Background: a data radio sits inside the belly of an unmanned aircraft, and this part closes the opening below it. x is from the centre line, y aft from the rear edge of the hatch in front.
- Opening: x ±100.5, y 0 to 90.2, where a parachute lid begins. The seat is 1.3 mm inside the belly's surface.
- M3 nuts in the seat: x ±26 and ±76 at y 4; x ±39 and ±94 at y 85.
- Radio: 108 × 50 mm face, 8 W of heat, M3 threads at x ±48, y 28 and 66.
- Hatch latches: 7 mm bosses at x ±51, y 4, each with a 3 mm plunger 7.5 mm further out.
- Lid latch: 8.4 mm shaft at x 0, y 84.5.
- Air passes at 20 m/s in flight.
- 1,000 a year.

Eight watts have to leave through this cover, so it is the radio's heat sink. At 199 × 89 mm it has 0.0177 m² outside. With about 50 W/m²K in flight, the radio's heat warms it by some 9 K. In still air, at 10 W/m²K, it is nearer 45 K, so long ground tests want care. A plastic cover would not spread the heat beyond the radio's own face.

It is cut by laser from 1.5 mm 6061-T6 sheet, which comes within 0.2 mm of flush, then tumbled and painted. Twelve 3.4 mm holes take the M3 screws, eight to the seat and four to the radio. Two notches in the front edge clear the latch bosses by 1 mm and are open forward. A 9.4 mm slot, open at the rear, clears the lid latch's shaft. Everything is flat, so no forming or tooling is needed.

The model, in CadQuery:

```python
"""Radio plate. The brief's y 0, the rear edge of the hatch in front, is y = 284 here; z = 0 is the outer face, and z points into the aircraft."""

import math
import cadquery as cq

HATCH_T = 1.5
HATCH_GAP = 0.5
HATCH_R = 3
HATCH_FRONT = 110
CAMERA_HATCH = (-99.5, 99.5, HATCH_FRONT, 284)
GREY_PLATE = (*CAMERA_HATCH[:2], CAMERA_HATCH[3] + HATCH_GAP, 373.5)
FRONT_ROW, REAR_ROW, PLATE_ROW = 106, 288, 369
LATCH_BOSS = 7
DETENT_R = 7.5
TURN_LATCHES = [(s * x, y, turn) for s in (1, -1) for x, y, turn in ((156, REAR_ROW, -90), (280, REAR_ROW, -90), (76, FRONT_ROW, 90), (51, REAR_ROW, -90))]
PLATE_SCREWS = [(s * x, y) for s in (1, -1) for x, y in ((26, REAR_ROW), (76, REAR_ROW), (39, PLATE_ROW), (94, PLATE_ROW))]
RADIO_SCREWS = [(s * 48, y) for s in (1, -1) for y in (312, 350)]
DETENTS = [(x + math.copysign(DETENT_R, x), y) for x, y, _ in TURN_LATCHES]
RELEASE_Y = 368.5
RELEASE_W = 8.4


def sin(angle):
    return math.sin(math.radians(angle))


def middle(box):
    return (box[0] + box[1]) / 2, (box[2] + box[3]) / 2


def panel(box, radius):
    """A rounded plate from x0 to x1 and y0 to y1."""
    return (
        cq.Workplane("XY")
        .moveTo(*middle(box))
        .rect(box[1] - box[0], box[3] - box[2])
        .extrude(HATCH_T)
        .edges("|Z")
        .fillet(radius)
    )


def latch_notches():
    """Room under each turn latch for its boss and its plunger, open toward the hatch."""
    notches = (
        cq.Workplane("XY")
        .pushPoints([(x, y) for x, y, _ in TURN_LATCHES])
        .circle(LATCH_BOSS / 2 + 1)
        .extrude(HATCH_T)
    )
    for (x, y, turn), (beside, _) in zip(TURN_LATCHES, DETENTS):
        notches = notches.union(panel((min(x, beside - 2.3), max(x, beside + 2.3), *sorted((y - 2.3 * sin(turn), y + 8 * sin(turn)))), 2))
    return notches


result = (
    panel(GREY_PLATE, HATCH_R)
    .cut(latch_notches())
    .pushPoints(PLATE_SCREWS + RADIO_SCREWS)
    .circle(1.7)
    .cutBlind(HATCH_T)
    .pushPoints([(0, RELEASE_Y + 5)])
    .slot2D(20, RELEASE_W + 2 * HATCH_GAP, 90)
    .cutBlind(HATCH_T)
)
```
